- Holds an emergency stop button in the side of a robot's plastic cover, with yellow behind the red knob.
- Cover: 3 mm thick, with a window of 40.6 × 50.6 mm and 4 mm corners.
- Button: for a 22.3 mm panel hole. Its knob is 30 mm across and stands 27 mm above its seat.
- The bumper above projects 23 mm from the cover's outer face, and the knob must stay well behind that line.
- Behind the cover there are 60 mm to the chassis. The switch needs 28 mm behind its seat, and its lead about 15 mm.
- Press: 100 N.
- 1,200 a year.

The knob is taller than the bumper's reach, so its seat has to be sunk. I put it 13.5 mm below the cover's face, which leaves the knob 13.5 mm proud, 9.5 mm behind the bumper line.

The hollow is 36 × 46 mm at its mouth: 3 mm beside the knob, 8 mm above and below. The seat is 2.5 mm thick and the walls about 2 mm.

A 2 mm flange lies behind the cover, some 3 mm wider than the window all round, and is cemented there. A press pulls on that joint with 100 N / 600 mm² = 0.17 MPa.

Yellow ABS is injection moulded, so the colour can't wear off. Walls draft 1° away from the flange, so a two-part mould releases it.

The part in CadQuery (millimetres):

```python
"""Button pocket. z = 0 is the cover's inner face, +z points out of the robot, and y is up."""

import cadquery as cq

COVER_T = 3
DRAFT = 1  # degree, on the pocket's walls
POCKET_W = 40
POCKET_H = 50
POCKET_DEPTH = 13
WINDOW_R = 4
LENS_FLANGE = 2
BUTTON_HOLE = 22.3  # IEC 60947-5-1 panel hole


def tapered(w, h, r, z0, z1, edge=0):
    """A rounded box that narrows by the draft from z0 to z1, where its edge may be rounded."""
    outline = cq.Sketch().rect(w, h).vertices().fillet(r)
    plane = cq.Plane(origin=(0, 0, z0), xDir=(1, 0, 0), normal=(0, 0, z1 - z0))
    body = cq.Workplane(plane).placeSketch(outline).extrude(abs(z1 - z0), taper=DRAFT)
    if edge:
        body = body.faces(">Z" if z1 > z0 else "<Z").edges().fillet(edge)
    return body


def pocket_hollow():
    return tapered(POCKET_W - 4, POCKET_H - 4, 2, COVER_T + 0.5, 2.5 - POCKET_DEPTH, 1)


result = (
    tapered(POCKET_W + 6, POCKET_H + 8, WINDOW_R, -LENS_FLANGE, 0)
    .union(tapered(POCKET_W, POCKET_H, WINDOW_R, 0, COVER_T + 0.5))
    .union(tapered(POCKET_W - 0.2, POCKET_H - 0.2, WINDOW_R, -LENS_FLANGE, -POCKET_DEPTH, 3))
    .cut(pocket_hollow())
    .faces("<Z")
    .workplane(origin=(0, 0, 0))
    .hole(BUTTON_HOLE)
)
```
